Wanted: the driven pulley at the rear end of a robot's wrist shaft. Take the belt's middle as datum, positive toward the hand.

The hollow steel shaft is ground to 20 mm and ends at +1.75. Its key, 3 mm wide and 10 long, is centred at +11.5 and stands 1.2 mm proud. A second shaft, 10 mm thick, comes out through the middle; its sealed 6900 bearing (10 x 22 x 6) must sit in your part from −4.75 to +1.25. Other parts turn in front of +19 and behind −7.

The belt is HTD 5M, 9 mm wide. It comes from a 20-tooth pulley 75 mm away that guards the belt's rear edge, and the ratio is 1:1. Peak torque is 3.9 N m at 5,700 rpm, in a dry room that reaches 70 °C. 1,200 a year.

Since a key carries the torque, the fit on the shaft only has to keep the pulley true, and light 6061 will do. It is turned, with the grooves milled.

The bore is 19.98 mm on a 20 mm shaft. Warmed by 100 K it opens 0.046 mm, slides over the key and shrinks on. At 70 °C about 0.009 mm of grip is left. An M4 set screw bears on the key.

The rear is bored to 21.985 mm, 7 mm deep, for the 6900 bearing. That puts the inner shaft's bearing right under this pulley's belt and needs no housing of its own. The fit alone doesn't hold it when hot: at 70 °C a full 22 mm ring keeps 0.003 mm of grip, but bearings are sold down to 21.991 mm, and such a ring is 0.006 mm loose and would creep. So the outer ring must be set in with bearing retaining compound, kept clear of the seals.

Twenty teeth leave 2.1 mm between that seat and the grooves, and about 1.7 mm over the keyway, which runs the full length. The key presses the hub with about 46 MPa at peak. A single 36 mm rim guards the belt's front edge, and the 31 mm hub ends at +16.75.

CAD program (CadQuery, mm):

```python
"""A5 shaft pulley. Warmed to slide over its key, it shrinks onto its shaft, and holds the rear bearing of the A6 shaft, the inner one.
Heights run from the belt's middle toward the rear, so their signs are opposite to the brief's."""

import math
import cadquery as cq

PLAY = 0.02  # comes off the bore of a pulley that is shrunk or pressed onto its shaft
TIGHT = 0.01  # comes off the seat of a bearing that is pressed in: M7
KEY_W, KEY_DEPTH = 3, 1.4  # DIN 6885: width, depth in hub; the 20 is hollow
BELT_PITCH = 5
PULLEY_TEETH = 20
PULLEY_FACE = 11.5
PULLEY_RIM_T = 1.5
PULLEY_RIM = 36
PITCH_LINE = 0.57
GROOVE_W, GROOVE_DEPTH, TOOTH_TIP_R = 3.2, 2.2, 0.5  # HTD 5M: the round tips clear the roots of the belt's teeth
SHAFT_PULLEY_HUB = 9.5
A5_SHAFT_D = 20
TAIL_SEAT_L = 7  # the A5 shaft's pulley holds the rear bearing of the A6 shaft
BEARING_6900_D = 22
PULLEY_LOW = -PULLEY_FACE / 2 - PULLEY_RIM_T
HUB = 31
SCREW_D = 4
SCREW = 4.5  # from the hub's end to its set screw
CHAMFER = 0.3

bore = A5_SHAFT_D - PLAY
relief = BEARING_6900_D - 1.5 * TIGHT
low, top = PULLEY_LOW - SHAFT_PULLEY_HUB, PULLEY_FACE / 2


def pitch_radius(teeth):
    return BELT_PITCH * teeth / (2 * math.pi)


def pulley_teeth(teeth):
    """Round grooves, the first on +x, between rounded tips."""
    tip = pitch_radius(teeth) - PITCH_LINE
    return (
        cq.Sketch()
        .circle(tip)
        .parray(tip - GROOVE_DEPTH + GROOVE_W / 2, 0, 360, teeth)
        .circle(GROOVE_W / 2, mode="s")
        .reset()
        .vertices()
        .fillet(TOOTH_TIP_R)
        .reset()
    )


hub = (
    cq.Workplane("XY", origin=(0, 0, low))
    .circle(HUB / 2)
    .extrude(SHAFT_PULLEY_HUB)
    .faces("<Z")
    .edges()
    .chamfer(CHAMFER)
)
rim = (
    cq.Workplane("XY", origin=(0, 0, PULLEY_LOW))
    .circle(PULLEY_RIM / 2)
    .extrude(PULLEY_RIM_T)
    .edges("%CIRCLE")
    .chamfer(CHAMFER)
)
teeth = (
    cq.Workplane("XY", origin=(0, 0, -PULLEY_FACE / 2))
    .placeSketch(pulley_teeth(PULLEY_TEETH))
    .extrude(PULLEY_FACE)
)

# The bore, with a wider seat for the bearing from above
inside = (
    cq.Workplane("XZ")
    .polyline([
        (0, low),
        (bore / 2 + CHAMFER, low),
        (bore / 2, low + CHAMFER),
        (bore / 2, top - TAIL_SEAT_L),
        (relief / 2, top - TAIL_SEAT_L),
        (relief / 2, top - CHAMFER),
        (relief / 2 + CHAMFER, top),
        (0, top),
    ])
    .close()
    .revolve(360, (0, 0, 0), (0, 1, 0))
)
keyway = cq.Workplane("XY", origin=(0, 0, low)).box(
    A5_SHAFT_D / 2 + KEY_DEPTH, KEY_W, top - low, centered=(False, True, False)
)
# Radial, on the key, through one wall of the hub
set_screw_hole = (
    cq.Workplane("YZ", origin=(bore / 4, 0, low + SCREW))
    .circle(SCREW_D / 2)
    .extrude(HUB / 2 - bore / 4)
)

result = hub.union(rim).union(teeth).cut(inside).cut(keyway).cut(set_screw_hole)
```
